Two legs carry a 6.5 kg drone on the ground. Each needs a bracket under the hub. Measure x outward from the hub's centre, y sideways and z up from the hub's underside.

- Four M3 × 16 screws pass the bracket and a 2 mm plate into blocks above, at x = 68 and 106, y = ±16.5. They need at least 6 mm of thread there.
- The leg leans 13° and ends in a flat tongue, 18 mm thick and 29 wide.
- Two M4 bolts along y hold the tongue, at x = 92.5, z = −28.9 and x = 89.3, z = −15.3. It ends 7 mm past the upper one.
- Hard landing: 64 N upward at x = 171, z = −369.
- Hand knobs beside the bracket begin at y = ±31.
- Outdoors; 200 a year.

The leg wants to lever itself out, so the bracket grips its tongue between two cheeks, and a wide base takes the four screws. I mill it in one piece from 6061 and anodise it.

The base is 52 × 41 mm and 7 thick, which leaves the M3 × 16 screws 7 mm of thread above the plate. The landing load tips it about its outer edge: 64 × 57 / 46 = 79 N, shared by the two inner screws.

The slot is 18.1 mm wide, so the tongue slides in and the bolts can pinch it. The cheeks are 4 mm thick. With the bolts 14 mm apart, the landing's 5.1 N m puts about 365 N on each, or 11 MPa of bearing in the cheeks. About 4 mm of metal remains below the lower hole.

In side view the cheeks taper downward to save weight. A 3 mm roof closes the slot above the tongue.

The model, in CadQuery:

```python
"""Leg bracket."""

import math
import cadquery as cq

CLEAR = {2: 2.2, 2.5: 2.7, 3: 3.2, 4: 4.2}
ARM_Z, PLATE_T, HUB_GAP = 401, 2, 34
FLOOR_Z = ARM_Z - HUB_GAP / 2  # top of the lower plate
LOWER_Z = FLOOR_Z - PLATE_T
ARM_BLOCK_R = (68, 106)
ARM_BLOCK_W = 41
ARM_BLOCK_SCREW_Y = 16.5
SKID_X = 171
SKID_CAP_D = 26
LEG_LEAN = 13
SKID_Z = SKID_CAP_D / 2
TONGUE_T = 18
LEG_BOLTS = (349, 363)
BRACKET_CHEEK = 4
BRACKET_BASE = 7
BRACKET_ROOF = 3
BRACKET_SIDE = [(62, 0), (114, 0), (114, -13), (97, -35), (86, -35), (72, -12), (62, -BRACKET_BASE)]

ARM_BLOCK_SCREWS = [(r, y) for r in ARM_BLOCK_R for y in (-ARM_BLOCK_SCREW_Y, ARM_BLOCK_SCREW_Y)]


def leg_point(along):
    """x and z of a place on the leg at +x."""
    return SKID_X - along * math.sin(math.radians(LEG_LEAN)), SKID_Z + along * math.cos(math.radians(LEG_LEAN))


slot = TONGUE_T + 0.1
half_width = slot / 2 + BRACKET_CHEEK
length = BRACKET_SIDE[1][0] - BRACKET_SIDE[0][0]

bolt_holes = (
    cq.Workplane("XZ")
    .pushPoints([(x, z - LOWER_Z) for x, z in map(leg_point, LEG_BOLTS)])
    .circle(CLEAR[4] / 2)
    .extrude(half_width + 1, both=True)
)
base = cq.Workplane("XY", origin=(BRACKET_SIDE[0][0], 0, -BRACKET_BASE)).box(
    length, ARM_BLOCK_W, BRACKET_BASE, centered=(False, True, False)
)
tongue_slot = cq.Workplane("XY", origin=(0, 0, -BRACKET_ROOF - SKID_X)).box(
    2 * SKID_X, slot, SKID_X, centered=(True, True, False)
)
screw_holes = (
    cq.Workplane("XY")
    .pushPoints(ARM_BLOCK_SCREWS)
    .circle(CLEAR[3] / 2)
    .extrude(-BRACKET_BASE)
)

bracket = (
    cq.Workplane("XZ")
    .polyline(BRACKET_SIDE)
    .close()
    .extrude(half_width, both=True)
    .edges("|Y")
    .filter(lambda e: e.Center().z < -BRACKET_BASE - 1)
    .fillet(4)
    .cut(bolt_holes)
    .union(base)
    .cut(tongue_slot)
    .cut(screw_holes)
)

result = bracket
```
